- Sets the dose of a hand pump: it locks to a toothed track in the moving sleeve and ends the lift against a fixed ring.
- Radii are from the sleeve's axis. The track's 45° teeth have 1.4 mm pitch, with crests at 14.3 and roots at 15 mm. They are 12 mm wide, with a 5.7 mm gap down the middle. Smooth lanes make it 15.4 mm wide overall.
- The part reaches its knob through a 5.6 mm wide slot in the sleeve. A washer under the knob has a key in this slot, down to radius 18.25 mm.
- A knob with a 5 x 1.5 mm thread, 12 mm deep, seats at radius 22.5 mm and pulls the part outward. Three quarters of a turn must free it.
- A fixed tube of 10.5 mm radius stands behind.
- The ring's radius is 13.7 mm. At 1 ml it starts 13.3 mm above the knob's axis and must stop the sleeve after 7 mm.
- A 0.15 mm leaf spring with a 7.2 x 12 mm window lies round the teeth and presses on the lanes.
- Pull at the stop: 100 N. Dry, with acid vapour. 3,000 a year.

A 100 N pull passes through a few small teeth. Five of them, 0.7 mm high, bear on 5.9 mm of width beside the gap: 100 / (5 x 0.7 x 5.9) = 4.8 MPa.

Their 45° flanks also push the block inward, and before friction the stud may have to hold 100 N. On its 3.2 mm thread root that is about 12 MPa. Plain PP would creep under a lasting clamp, so I mould the block in PP with 30% glass.

The back lies at radius 11.8 mm, 1.3 mm clear of the tube. The knob's three-quarter turn backs it off by 1.1 mm, which frees the teeth.

A 5.4 mm wide key stays in the track's gap, so the loosened block can't turn with the knob. The 1.4 mm plate carries the leaf round the raised teeth. It ends 6.3 mm from the stud's axis, which gives the 7 mm stroke at 1 ml. A pocket from the back cores out the thick middle.

The part in CadQuery (millimetres):

```python
"""Stop block. z = 0 is its back, 11.8 mm from the sleeve's axis; z points outward to the knob, and x up along the sleeve."""

import cadquery as cq

KNOB_THREAD = (5, 1.5)
PER_ML = 7
STEP_ML = 0.2
SLOT_W = 5.6
TRACK_W = 15.4
TEETH_W = 12
TOOTH_H = 0.7
STOP_L, STOP_TEETH, STOP_PLATE, STOP_T, STOP_STUD = 12.6, 5, 1.4, 2.5, 21
TOOTH = PER_ML * STEP_ML
BASE = (True, True, False)


def rack(count, root, crest):
    """The zigzag of an odd number of teeth, with a crest in the middle."""
    return [((k - count) * TOOTH / 2, crest if k % 2 else root) for k in range(2 * count + 1)]


half, r = STOP_TEETH * TOOTH / 2, KNOB_THREAD[0] / 2

plate = cq.Workplane("XY").box(STOP_L, TRACK_W, STOP_PLATE, centered=BASE)
teeth = (
    cq.Workplane("XZ")
    .polyline([*rack(STOP_TEETH, STOP_T, STOP_T + TOOTH_H), (half, 0), (-half, 0)])
    .close()
    .extrude(TEETH_W / 2 - 0.2, both=True)
)
key = cq.Workplane("XY").box(2 * half, SLOT_W - 0.2, STOP_T + 3.2, centered=BASE)
stud = cq.Workplane("XY").circle(r).extrude(STOP_STUD).faces(">Z").chamfer(0.6)

# cored from the back
core = cq.Workplane("XY").slot2D(2 * half - 3, 2.2).extrude(STOP_T + 1.2, taper=1)
bore = cq.Workplane(obj=cq.Solid.makeCone(0.9, 0.7, STOP_T + 6))

result = plate.union(teeth).union(key).union(stud).cut(core).cut(bore)
```
